- Job: holds one rear support wheel under the base of an indoor service robot.
- Datum: the underside of a 4 mm chassis plate, 56 mm above the floor.
- Wheel: 75 mm across, on a bought shoulder screw 10 x 30 with an M8 thread. Its axis is level and lies 18.5 mm below the datum. The screw's shoulder stops on this part, and the wheel's centre is 15 mm outside that face.
- Plate: two 6.6 mm holes, 24 mm apart in the direction of travel, centred on the wheel axis and 10 mm inboard of the same face. M6 bolts come from below; one also holds a post above the plate.
- Load: 53 N standing; 390 N if the whole robot leans on one wheel.
- Keep 20 mm clear of the floor.
- 120 a year.

The wheel hangs 15 mm outside its support, so the part must be stiff and well clamped. I mill a plain block of 6061-T6, 20 x 40 x 30 mm, with no pockets.

It reaches to 26 mm above the floor. The M8 thread goes right through the 20 mm width, with 7.5 mm of metal below it. Two 6.6 mm holes run the full height, so long bolts clamp block, plate and post together. The 24 mm pitch leaves 4.7 mm between each bolt hole and the M8 thread.

With 390 N on the wheel, the block tries to turn about its outer edge: 390 × 15 / 10 = 585 N, or about 290 N for each bolt. That is little for M6. All holes are straight, so they can be drilled in a simple jig.

CAD program (CadQuery, mm):

```python
"""Rear block. Hangs under the chassis, and takes a rear wheel's axle.
z = 0 is the block's underside; the chassis plate's underside, the brief's datum, is at z = 30. The wheel is on +x."""

import cadquery as cq

CHASSIS_Z = 56
BLOCK = (20, 40)
REAR_BLOCK_H = 30
BLOCK_SCREW_Y = 12
REAR_D = 75
CLEAR = {3: 3.4, 3.5: 4, 4: 4.5, 5: 5.5, 6: 6.6, 8: 9}

REAR_AXLE = (0, REAR_D / 2 - CHASSIS_Z + REAR_BLOCK_H)
BLOCK_HOLES = [(0, s * BLOCK_SCREW_Y) for s in (1, -1)]

part = (
    cq.Workplane("XY")
    .box(*BLOCK, REAR_BLOCK_H, centered=(True, True, False))
    .faces(">Z")
    .workplane()
    .pushPoints(BLOCK_HOLES)
    .hole(CLEAR[6])
)
axle = cq.Workplane("YZ").moveTo(*REAR_AXLE).circle(8 / 2).extrude(BLOCK[0] / 2, both=True)

result = part.cut(axle)
```
